Two copper uprights at the back of a power shelf end in M5 studs for the load cables: 57 V, 84 A. This part holds them, keeps them apart and passes the installer's forces to the rear panel. Datum: the panel's rear face, at mid-height between the uprights.

- Uprights: 16 wide, 1.52 thick, 18.8 apart, rear faces 5.2 in front of the datum. They come up from a bend below and end 13.15 above it.
- Studs lie 3.85 below the datum and are pressed in from the front after the uprights are fixed. An M3 countersunk screw fixes each upright 7.15 above.
- Lugs: right-angle, for 25 mm² cable, their barrels 12 to 16 above the stud.
- Panel: 1.21 thick, M3 screws at ±25 sideways and ±11.5 in height.
- A flat cover closes the terminals 8 behind the datum.
- Floor and roof: 19.6 below and above.
- Nut torque 3 Nm, plus the pull of 25 mm² cables.
- Flame-retardant; 3,000 a year.

Pockets, bosses and insulation in one piece mean a moulding, here PBT-GF30 V0 from a two-plate tool.

Each upright lies against the back wall in a pocket 16.4 mm wide. When the nut is tightened the bar turns about its countersunk screw until its lower end, 18 mm down, has moved 0.2 mm and bears on one side wall: 3 Nm over 18 mm is 167 N, at the wall's root, where it is stiffest. The screw's insert takes as much sideways, about 10 MPa on the 4 x 4 mm of plastic that it presses on. A barrier of 2.4 mm separates the poles. The pockets run out to the flat cover.

Slots through the lower wall let the housing drop over the uprights. Holes of 8 mm in the back wall give the press access to the studs.

Four bosses, 8 mm across, bear on the panel's front face, and ribs tie them to the body. They and two bosses in front of the uprights take melted-in M3 inserts, since screws cut straight into plastic would not stand repeated use.

Walls are 1.8 mm with 0.5° draft, and all pockets open to the rear, so the core pulls straight out.

The model, in CadQuery:

```python
"""Terminal housing. The uprights are screwed to its back wall at z = 0, and its pockets' walls and these screws take the nuts' torque. Four bosses bear on the rear panel.

z points to the shelf's rear and y up; the brief's datum, the panel's rear face, is at z = 6.72.
"""

import cadquery as cq

HEIGHT = 41.7
T = 1.21
MID = HEIGHT / 2
PANEL_Y = 249.6
TAIL_PLAY = 0.3
BAR_T = 1.52
BAR_WIDTHS = (16, 11, 6)
BAR_W = BAR_WIDTHS[0]
BAR_Y = 244.4
STUD_Z = 17
BAR_SCREW_Z = 28
TERMINAL_X, HOUSING_WALL, BARRIER, POCKET_W, HOUSING_H, HOUSING_Z, DRAFT = -182.5, 1.8, 2.4, BAR_W + 0.4, 33.2, 23.5, 0.5
POLE_PITCH = POCKET_W + BARRIER
HOUSING_W, HOUSING_Y, SPACER_L = POLE_PITCH + POCKET_W + 2 * HOUSING_WALL, BAR_Y - BAR_T, 8
HOUSING_OUT, BOSS_H = PANEL_Y + SPACER_L - HOUSING_Y, PANEL_Y - T - HOUSING_Y
BOSS_D, BOSS_X, BOSS_Z, RIB, INSERT_D, INSERT_HOLE, PUNCH_HOLE = 8, 25, 11.5, (4, 1.4), 4, 5.5, 8
HOUSING_SCREWS = [(TERMINAL_X + u * BOSS_X, MID + v * BOSS_Z) for v in (-1, 1) for u in (-1, 1)]  # the upper two are the cover's spacers


def holes(places, d, depth, z=0):
    return cq.Workplane("XY", origin=(0, 0, z)).pushPoints(places).circle(d / 2).extrude(-depth)


def bar_slots():
    """The ways by which the uprights enter the terminal housing from below."""
    return (
        cq.Workplane("XY", origin=(0, HOUSING_Z - MID - HOUSING_H / 2, -HOUSING_WALL))
        .rarray(POLE_PITCH, 1, 2, 1)
        .rect(POCKET_W + 0.5, 3.5 * HOUSING_WALL)
        .extrude(HOUSING_WALL + BAR_T + TAIL_PLAY, taper=3)
    )


poles = (-POLE_PITCH / 2, POLE_PITCH / 2)
bar_screws = [(x, BAR_SCREW_Z - MID) for x in poles]

outline = cq.Sketch().rect(HOUSING_W, HOUSING_H).vertices().fillet(HOUSING_WALL)
pockets = (
    cq.Sketch()
    .rarray(POLE_PITCH, 1, 2, 1)
    .rect(POCKET_W, HOUSING_H - 2 * HOUSING_WALL)
    .reset()
    .vertices()
    .fillet(HOUSING_WALL / 2)
)

centre = cq.Workplane("XY", origin=(0, HOUSING_Z - MID, 0))
back = centre.placeSketch(outline).extrude(-HOUSING_WALL)
ears = (
    cq.Workplane("XY")
    .rarray(2 * BOSS_X - BOSS_D / 2, 2 * BOSS_Z, 2, 2)
    .slot2D(1.5 * BOSS_D, BOSS_D)
    .extrude(-HOUSING_WALL)
)
walls = (
    centre.placeSketch(outline)
    .extrude(HOUSING_OUT, taper=DRAFT)
    .cut(centre.placeSketch(pockets).extrude(HOUSING_OUT, taper=-DRAFT))
)
bosses = (
    cq.Workplane("XY")
    .rarray(2 * BOSS_X, 2 * BOSS_Z, 2, 2)
    .circle(BOSS_D / 2)
    .extrude(BOSS_H, taper=DRAFT)
)
ribs = (
    cq.Workplane("XY")
    .rarray(2 * BOSS_X - BOSS_D - RIB[0] / 4, 2 * BOSS_Z, 2, 2)
    .rect(*RIB)
    .extrude(BOSS_H, taper=DRAFT)
)
bar_bosses = (
    cq.Workplane("XY")
    .pushPoints(bar_screws)
    .circle(BOSS_D / 2)
    .extrude(-INSERT_HOLE - HOUSING_WALL, taper=DRAFT)
)

result = (
    back.union(ears)
    .union(walls)
    .union(bosses)
    .union(ribs)
    .union(bar_bosses)
    .cut(bar_slots())
    .cut(holes([(x - TERMINAL_X, z - MID) for x, z in HOUSING_SCREWS], INSERT_D, INSERT_HOLE, BOSS_H))
    .cut(holes(bar_screws, INSERT_D, INSERT_HOLE))
    .cut(holes([(x, STUD_Z - MID) for x in poles], PUNCH_HOLE, HOUSING_WALL))  # the studs are pressed in through these
)
```
